This is the main shut-off of a toilet fill valve. Supply pressure above it closes it; venting that pressure lets it lift 1.5 mm. It must also cover air holes while water flows and uncover them at rest, to prevent back-siphonage.

Heights in mm from the seat:

- Seat: 8.6 mm bore, 10.2 mm across its land.
- Support ring at +1.5, 17.8 to 25 mm across. Inside it is a bed at +0.7 with radial slots up to 1.1 mm wide.
- Cap's underside at +3.5, with 2.4 mm air holes on a 30.4 mm circle.
- Ring groove in the cap from +3.5 to +7.3, between radii 9.45 and 11.35.
- A rigid insert with a 4.4 mm neck, 2.5 mm long, through the centre.

Pressure reaches 1.03 MPa at 5 to 45 °C. Life is 73,000 cycles; quantity 300,000 a year. The cap may creep upward over time.

Five jobs go into one compression-moulded piece of EPDM, which suits water and repeated flexing.

The centre is 12 mm across and 2.5 mm thick, and covers the seat's land. Its 3.8 mm hole stretches onto the insert's neck. Around it, a web dips between the centre and the foot, which gives it length to flex. It is 1 mm thick at the bottom of the dip, but thins on the steep sides to 0.8 mm beside the centre and 0.65 mm at the foot, its weakest spot in flexing. Measured straight down, the way a slot's edges shear it, it is nowhere under 1.0 mm. Over a 1.1 mm slot at full pressure, shear in the web is about 1.03 × 1.1 / (2 × 1.0) = 0.57 MPa.

The 2.4 mm bead seals on the sides of the 1.9 mm groove, squeezed by 21%. It can slide as the cap creeps without losing that squeeze. A foot, pressed 0.2 mm onto the support ring, carries it.

The outer lip is 0.85 mm thick and hangs 0.8 mm below the cap at its edge, so air can enter at rest. It extends 1 mm beyond the holes, to cover them when outflow lifts it.

CAD program (CadQuery, mm):

```python
"""Diaphragm. Sealing centre, flexing web, foot, bead and vacuum-breaker lip, as moulded.

z = 0 is the top of the cap's deck, 6.5 mm above the seat.
"""

import cadquery as cq

SOFT_FIT = 0.3  # a side, where rubber grips
DECK_T = 3
SEAT_Z = -6.5
BEAD_R = 9.2
BEAD_W = 2.4
BEAD_Z = -0.9
BEAD_NECK = 1.5
FOOT_R, FOOT_SQUEEZE, LAND_Z = 12.2, 0.2, -5
CENTRE_R, CENTRE_T, WEB_T, LIP_R, LIP_T, LIP_DROOP = 6, 2.5, 1, 17.4, 0.85, 0.8
INSERT_NECK_R = 2.2

top, middle, hole = SEAT_Z + CENTRE_T, (CENTRE_R + BEAD_R) / 2, INSERT_NECK_R - SOFT_FIT
base, under, tip, bead = LAND_Z - FOOT_SQUEEZE, -DECK_T, -DECK_T - LIP_DROOP, BEAD_R + BEAD_W / 2

diaphragm = (
    cq.Workplane("XZ")
    .polyline([(CENTRE_R, top), (hole, top), (hole, SEAT_Z), (CENTRE_R, SEAT_Z), (CENTRE_R, top - WEB_T - 0.1)])
    .threePointArc((middle, top - WEB_T - 0.75), (BEAD_R, top - WEB_T + 0.3))
    # The lip hangs clear of the air holes, until the outflow lifts it
    .polyline([(BEAD_R, base), (FOOT_R, base), (FOOT_R, under - LIP_T), (LIP_R, tip - LIP_T),
               (LIP_R, tip), (FOOT_R, under), (BEAD_R, under), (BEAD_R, top + 0.5)], includeCurrent=True)
    .threePointArc((middle, top - 0.75), (CENTRE_R, top))
    .close()
    .revolve(360, (0, 0), (0, 1))
)

# The bead seals on the sides of the cap's groove, and so needs no clamping force
neck = (
    cq.Workplane("XZ")
    .moveTo(bead, (BEAD_Z + under) / 2)
    .rect(BEAD_NECK, BEAD_Z - under)
    .revolve(360, (0, 0), (0, 1))
)
ring = cq.Workplane("XZ").moveTo(bead, BEAD_Z).circle(BEAD_W / 2).revolve(360, (0, 0), (0, 1))

result = diaphragm.union(neck.union(ring))
```
